- Finger knob on the flank of a toy. A child pushes it 12 mm along a slot to raise a pen, with about 5 N.
- Datum: the plane under the knob's head.
- Dish in the shell: 12 mm wide 1.4 mm above the datum, closing inward at 22° a side to a slot 7 mm wide.
- Slider behind the shell: a rectangular hole, 5.15 mm across the slot and 3.75 mm along it. It begins 7.1 mm below the datum, is 8.3 mm deep, narrows by 0.6° a side and is open behind.
- Hole and slot lie 1.5 mm nearer the lower end than the dish.
- Fitted from outside, by hand, once the shell is closed; the slider has no backing then.
- Must stay on under a 70 N pull.
- 40,000 a year.

Fitting blind from outside calls for a snap, and acetal bends for one without cracking. The knob is injection moulded in one piece.

The head is 9.6 mm across, too wide for the 7 mm slot and free of the dish. A 6.2 mm stem leaves 0.4 mm on each side of the slot. It stands 1.5 mm off the head's centre because hole and dish are offset.

Two legs, 1.2 mm thick at the tip, go through the slider. Each has a 0.7 mm barb with a lead-in of 18° and a square back. The legs bend in by 0.7 mm each, and the 2.4 mm gap keeps their tips apart. Behind the hole, 0.26 mm of play lets the barbs click out despite moulding scatter.

At 70 N the barbs bear 70 / (2 × 3 × 0.7) = 17 MPa. The pull also bends the legs inward, so it must be tested.

CAD program (build123d, mm):

```python
"""Knob. Its head lies on z = 0; x runs along the slot."""

import math
from build123d import *

DRAFT = 0.6
DOWN = (0, 0, -1)
LINE_R = 0.4
KNOB_D = 9.6
KNOB_X = -49.8
SHUTTER_X = -42.7
STEM_AT = -1.5
STEM_D = 6.2
SOCKET_X = -34.4
LEG_WIDTH, LEG_SPAN, LEG_GAP, BARB, BARB_WIDTH, SNAP_PLAY = 3.6, 5, 2.4, 0.7, 3, 0.26  # its two barbed legs, and their room behind the socket


def lean(length, angle=DRAFT):
    return length * math.tan(math.radians(angle))


def rib(x0, x1, y0, y1, z0, z1):
    """A drafted block that narrows from z0 toward z1."""
    foot = Face(Wire.make_polygon([(x0, y0, z0), (x1, y0, z0), (x1, y1, z0), (x0, y1, z0)][::1 if z1 > z0 else -1]))
    return Solid.extrude_taper(foot, (0, 0, z1 - z0), DRAFT)


def rod(d, at, way, length):
    return Solid.make_cylinder(d / 2, length, Plane(at, z_dir=way))


STEM_LENGTH, LEG_GRIP, BARB_LENGTH = SHUTTER_X - KNOB_X, SOCKET_X - SHUTTER_X + SNAP_PLAY, 2.8


def leg_gap(more=0.0):
    """The room between the knob's legs, which also cores its stem."""
    x, y = LEG_WIDTH / 2 + 0.2 + more, LEG_GAP / 2 + more
    return rib(STEM_AT - x, STEM_AT + x, -y, y, -STEM_LENGTH - LEG_GRIP - BARB_LENGTH, more)


catch, flank = -STEM_LENGTH - LEG_GRIP, LEG_SPAN / 2 - lean(LEG_GRIP + BARB_LENGTH)
with BuildPart() as knob:
    Cylinder(KNOB_D / 2, 3, align=(Align.CENTER, Align.CENTER, Align.MIN))
    fillet(knob.edges().sort_by(Axis.Z)[-1], 1.2)
    with Locations((0, 0, 3.2)):
        Torus(2.4, LINE_R, mode=Mode.SUBTRACT)
    # stem, legs and barbs with a lead-in of 18 degrees and a square return: once pushed in, the knob stays for good
    add(rod(STEM_D, (STEM_AT, 0, 0), DOWN, STEM_LENGTH))
    add(rib(STEM_AT - LEG_WIDTH / 2, STEM_AT + LEG_WIDTH / 2, -LEG_SPAN / 2, LEG_SPAN / 2, -STEM_LENGTH, catch - BARB_LENGTH))
    with BuildSketch(Plane.YZ.offset(STEM_AT)):
        barb = Polygon((0, catch), (0, catch - BARB_LENGTH), (flank - 0.02, catch - BARB_LENGTH), (LEG_SPAN / 2 + BARB, catch - 0.3), (LEG_SPAN / 2 + BARB, catch), align=None)
        mirror(barb, Plane.YZ)
    extrude(amount=BARB_WIDTH / 2, both=True)
    add(leg_gap(), mode=Mode.SUBTRACT)

result = knob.part
```
